Datum: the centres of two fixed key pegs (0 and 180 degrees), 4 mm wide and 1.2 mm high, on a 32.25 mm tube. This barrel slides on the tube 3.8 mm each way from mid-setting, without turning, and the pegs stop it. At mid-setting, a ring's internal thread drives it from 11 to 2.4 mm ahead: 36 mm, trapezoidal, six starts, 2 mm pitch, 0.45 mm deep. Ahead, 9.6 mm is free. Behind, a lens cell with a 34 x 0.5 mm thread seats 6.4 mm from the datum. An eyecup sleeve, bore 39.4 mm narrowing to 39.0 mm, twists over the barrel on two pegs with M2.5 x 0.35 stems, 4.1 mm behind (90 and 270 degrees), and must stay where it is set, by 1.5 mm felt tape, 2.5 mm wide. Loads are 350 N lengthwise on one key and 2 N·m from the eyecup. Greased; 20,000 a year.

Sliding, threads and a 350 N stop in a thin wall call for metal: 6061 aluminium, turned, milled and hard-anodised. The barrel is 19.2 mm long, with a 32.35 mm bore for 0.1 mm of play.

Two slots, 4.06 mm wide and 7.6 mm between end centres, run over the key pegs. They hold the barrel against turning, and their round ends are the stops. A peg bears there on about 1.15 × 4 mm, so 350 N gives 76 MPa. The eyecup's 2 N·m adds 60 N on each slot's side.

The six-start thread covers the front, and a 2.6 mm groove lets the cutter run out before the head. The head is 38.8 mm, just inside the eyecup sleeve. It takes the two eyecup pegs and a groove, 36.6 mm at its root, from which the felt stands out to 39.6 mm and presses on the sleeve.

The model, in FreeCAD:

```python
"""Cup barrel.

z = 0 is the barrel's front end, 9.4 mm ahead of the datum at mid-setting, and z points back, toward the eye.
BARREL_END and the capital names that end in _AT are distances from the monocular's front lip; the datum lies at KEY_AT.
"""

from math import radians, tan
import FreeCAD as App
import Part
from FreeCAD import Vector

EDGE = 0.3
FLANK, BACKLASH, CREST_PLAY = 15, 0.12, 0.3  # trapezoidal threads, given as (diameter, pitch, starts, working depth)
FRONT_D = 67
SEAL_BORE = 39
GUIDE_NECK = 32.25
PEG_D = 4
PEG_THREAD = (2.5, 0.35)
HELICOID, DIOPTRE_TRAVEL, KEY_AT, KEY_ANGLES, KEY_SLOT = (36, 2, 6, 0.45), 3.8, 181.7, (0, 180), PEG_D + 0.06
BARREL_AT, BARREL_D, BARREL_HEAD_AT, HEAD_AT, BARREL_END, CELL_THREAD = 172.3, 38.8, 183.6, 188.1, 191.5, (34, 0.5)
BARREL_OUT = [(HELICOID[0], BARREL_HEAD_AT - BARREL_AT), (BARREL_D, BARREL_END - BARREL_AT)]
BARREL_BORE = [(GUIDE_NECK + 0.1, HEAD_AT - BARREL_AT), (CELL_THREAD[0], BARREL_END - BARREL_AT)]
RUN_OUT, CELL_RELIEF = (34.7, BARREL_OUT[0][1] - 2.6, 2.6), (CELL_THREAD[0] + 0.1, BARREL_BORE[0][1], 1)
FELT_GROOVE = (36.6, 16, 2.5)
CUP_PEGS_AT = 185.8
CUP_PEG_ANGLES = (90, 270)


def sleeve(outside, bore):
    """A turned sleeve of two steps outside and inside, with its edges broken."""
    (neck, shoulder), (head, end) = outside
    (small, seat), (large, _) = bore
    outline = [
        (neck - 2 * EDGE, 0),
        (neck, EDGE),
        (neck, shoulder),
        (head - 2 * EDGE, shoulder),
        (head, shoulder + EDGE),
        (head, end - EDGE),
        (head - 2 * EDGE, end),
        (large + 2 * EDGE, end),
        (large, end - EDGE),
        (large, seat),
        (small + 2 * EDGE, seat),
        (small, seat - EDGE),
        (small, EDGE),
        (small + 2 * EDGE, 0),
    ]
    points = [Vector(d / 2, 0, z) for d, z in outline]
    face = Part.Face(Part.makePolygon(points + points[:1]))
    return face.revolve(Vector(0, 0, 0), Vector(0, 0, 1), 360)


def groove(root, z, width):
    """The ring that cuts a groove from the outside."""
    base = Vector(0, 0, z)
    return Part.makeCylinder(FRONT_D / 2, width, base).cut(Part.makeCylinder(root / 2, width, base))


def thread_groove(size):
    """Root diameter and root width of an outside trapezoidal thread's groove."""
    d, pitch, starts, depth = size
    return d - 2 * depth - CREST_PLAY, (pitch + BACKLASH) / 2 - (depth + CREST_PLAY) * tan(radians(FLANK))


def cut_thread(body, size, piece_at, start, end):
    """Cuts a right-hand trapezoidal thread between two z of a piece, in step with its mate."""
    d, pitch, starts, depth = size
    (root, tip), lead = thread_groove(size), pitch * starts
    rise = depth + CREST_PLAY / 2 + 0.4
    mouth, wide = root / 2 + rise, tip / 2 + rise * tan(radians(FLANK))
    points = [
        Vector(root / 2, 0, -tip / 2),
        Vector(root / 2, 0, tip / 2),
        Vector(mouth, 0, wide),
        Vector(mouth, 0, -wide),
    ]
    profile = Part.makePolygon(points + points[:1])
    first = start - (piece_at + start) % pitch
    helix = Part.Wire(Part.makeHelix(lead, end - first, root / 2))
    turn = helix.makePipeShell([profile], True, True).translated(Vector(0, 0, first))
    for k in range(starts):
        body = body.cut(turn.rotated(Vector(0, 0, 0), Vector(0, 0, 1), k * 360 / starts))
    return body


def bore_at(angle, z, d, depth):
    """The cylinder that bores the barrel radially to a depth."""
    bore = Part.makeCylinder(d / 2, 2 * depth, Vector(BARREL_D / 2 - depth, 0, z), Vector(1, 0, 0))
    return bore.rotated(Vector(0, 0, 0), Vector(0, 0, 1), angle)


def thread_mouth(size):
    """Diameter and depth of the counterbore that takes a rolled screw's run-out."""
    return size[0] + 0.1, size[1]


def straight_slot(angle, middle, run, width):
    r, low, high = width / 2, middle - run / 2, middle + run / 2
    a, b = Vector(0, -r, low), Vector(0, -r, high)
    c, d = Vector(0, r, high), Vector(0, r, low)
    outline = Part.Wire([
        Part.LineSegment(a, b).toShape(),
        Part.Arc(b, Vector(0, 0, high + r), c).toShape(),
        Part.LineSegment(c, d).toShape(),
        Part.Arc(d, Vector(0, 0, low - r), a).toShape(),
    ])
    slot = Part.Face(outline).extrude(Vector(SEAL_BORE, 0, 0))
    return slot.rotated(Vector(0, 0, 0), Vector(0, 0, 1), angle)


relief_d, relief_at, relief_width = CELL_RELIEF
cup_barrel = (
    sleeve(BARREL_OUT, BARREL_BORE)
    .cut(groove(*RUN_OUT))
    .cut(groove(*FELT_GROOVE))
    .cut(Part.makeCylinder(relief_d / 2, relief_width, Vector(0, 0, relief_at)))
    .removeSplitter()
)
cup_barrel = cut_thread(cup_barrel, HELICOID, BARREL_AT, -1, RUN_OUT[1] + 1)
for angle in KEY_ANGLES:
    cup_barrel = cup_barrel.cut(straight_slot(angle, KEY_AT - BARREL_AT, 2 * DIOPTRE_TRAVEL, KEY_SLOT))
for angle in CUP_PEG_ANGLES:
    cup_barrel = cup_barrel.cut(bore_at(angle, CUP_PEGS_AT - BARREL_AT, PEG_THREAD[0], 4))
    cup_barrel = cup_barrel.cut(bore_at(angle, CUP_PEGS_AT - BARREL_AT, *thread_mouth(PEG_THREAD)))

result = cup_barrel
Part.show(result)
```
